Holds a lithium pouch cell in a toy car without hard contact; one goes under the cell and one over it. Sizes in mm from the cell's centre, x lengthwise.

- Cell: 42 x 25 x 7, soft-skinned, and it swells slightly with age.
- Space between the roof below and the deck above: 9.7.
- The roof is flat from x -16.2 to 16.6, but for a 4.6 hole at (6, 0). Beyond lie a groove and an edge that could mark the cell. Upright rails stand at y ±12.9.
- The cell must not shift or rattle when the car is shaken, yet must come off for replacement.
- Up to 55 °C, where the car's drives are stopped.
- 100,000 a year.

The gap leaves 9.7 - 7 = 2.7 mm, or 1.35 mm on each side of the cell. I fill it with self-adhesive foam 2 mm thick. Closing the car squeezes it by a third, enough to hold the cell still, and it can give further as the cell swells. The adhesive fixes it during assembly and still peels.

The pad is 30 x 20 mm. At 30 mm long it ends at x ±15, inside the flat part of the roof, so neither the groove nor the edge presses through it. At 20 mm wide it stays clear of the rails and 2.5 mm inside the cell's edges, where the pouch is rounded.

A flat shape in sheet foam calls for a steel-rule die. The corners have a 2 mm radius, so they don't lift when the liner is pulled off.

The model, in OpenSCAD:

```openscad
// Cell pad.

$fn = 96;

PAD_SIZE = [30, 20, 2];
PAD_RADIUS = 2;

module pad_outline() {
    offset(r = PAD_RADIUS)
        square([PAD_SIZE[0] - 2 * PAD_RADIUS, PAD_SIZE[1] - 2 * PAD_RADIUS], center = true);
}

// Self-adhesive foam, drawn free: closing the shells squeezes it by a third.
module cell_pad() {
    linear_extrude(PAD_SIZE[2])
        pad_outline();
}

cell_pad();
```
